- Bearing housing at either end of a robot's push rod; two per machine, 400 a year.
- Datum: the boss's middle, on its pivot axis.
- Holds two tapered roller bearings, 50 x 80 x 20 mm, with their outer faces 32 mm either side of the middle.
- Outside each bearing, from 33 to 41 mm, sits a shaft seal, 80 mm across and 8 mm wide.
- The neighbours' faces stand at least 45 mm either side of the middle, and turn against the boss.
- One boss joins a 50 mm plate, the other a rectangular tube 110 mm deep and 60 mm wide, both centred on the middle and shaped to suit the boss.
- Load: up to 32 kN across the axis, reversing.
- The two pivots must end up parallel and at a true distance once the rod is complete.

The boss has to join a plate and a tube for life and still hold bearings true, so I weld it in and bore it afterwards. S355 hollow bar suits both steps and wastes little in turning.

It is 84 mm long, which leaves at least 3 mm to the neighbours. The outside is 120 mm. That puts 20 mm of steel between weld and bearing seat, and makes the boss wider than the 110 mm tube, whose end is coped to it.

A seat of 79.94 mm runs in from each end to 12 mm from the middle and takes bearing and seal in one bore; the 0.06 mm of interference keeps the cups from creeping. A 70 mm bore between the seats leaves a 5 mm shoulder behind each cup, against which the bearings are preloaded.

The lathe leaves stock in the seats. They are finished in the welded rod, the second boss located from the first.

The part in build123d (millimetres):

```python
"""Rod boss."""

import math
from build123d import *

UP = (0, 0, 1)
STANDING = (Align.CENTER, Align.CENTER, Align.MIN)
PITCH = {3: 0.5, 4: 0.7, 5: 0.8, 6: 1, 8: 1.25, 10: 1.5, 12: 1.75, 16: 2}  # ISO 261 coarse
TIGHT = 0.06
PIVOT_BEARING = (50, 80, 20)
PIVOT_SPAN = 32


def boss_profile(outside, half, bearing, span):
    """A boss with a bearing seat from each end and a shoulder between them."""
    seat, floor, shoulder = (bearing[1] - TIGHT) / 2, span - bearing[2], bearing[1] / 2 - 5
    return [(seat, -half, 1), (outside / 2, -half, 1), (outside / 2, half, 1), (seat, half, 1), (seat, floor), (shoulder, floor), (shoulder, -floor), (seat, -floor)]


ROD_BOSS_D = 120
ROD_BOSS_HALF = 42
ROD_BOSS_PROFILE = boss_profile(ROD_BOSS_D, ROD_BOSS_HALF, PIVOT_BEARING, PIVOT_SPAN)


def chamfered(profile):
    """The corners of a turned profile, with its chamfers cut."""
    points = []
    for before, (r, z, *edge), after in zip(profile[-1:] + profile, profile, profile[1:] + profile[:1]):
        for other in (before, after) if edge else ():
            share = edge[0] / math.dist((r, z), other[:2])
            points.append((r + (other[0] - r) * share, z + (other[1] - z) * share))
        points += [] if edge else [(r, z)]
    return points


def turn(profile, at=(0, 0), mode=Mode.ADD):
    """Revolves a profile about an upright axis."""
    with BuildSketch(Plane.XZ) as half:
        Polygon(*chamfered(profile), align=None)
    revolve(Pos(*at) * half.sketch, Axis((*at, 0), UP), mode=mode)


def drill(*groups):
    """Cuts holes; a blind thread has three pitches of core hole under it."""
    for h in groups:
        pitch = h.pitch or PITCH.get(h.d, 0)
        with Locations(*[Plane(p, z_dir=h.along).location for p in h.at]):
            Cylinder(h.d / 2, h.depth, align=STANDING, mode=Mode.SUBTRACT)
            if h.kind == "tap" and h.blind:
                Cylinder((h.d - pitch) / 2, h.depth + 3 * pitch, align=STANDING, mode=Mode.SUBTRACT)
            if h.sink:
                Cylinder(h.sink[0] / 2, h.sink[1], align=STANDING, mode=Mode.SUBTRACT)
            if h.cone:
                Cone(h.cone / 2, 0, h.cone / 2, align=STANDING, mode=Mode.SUBTRACT)


profile = ROD_BOSS_PROFILE
holes = ()

with BuildPart() as part:
    turn(profile)
    drill(*holes)

result = part.part
```
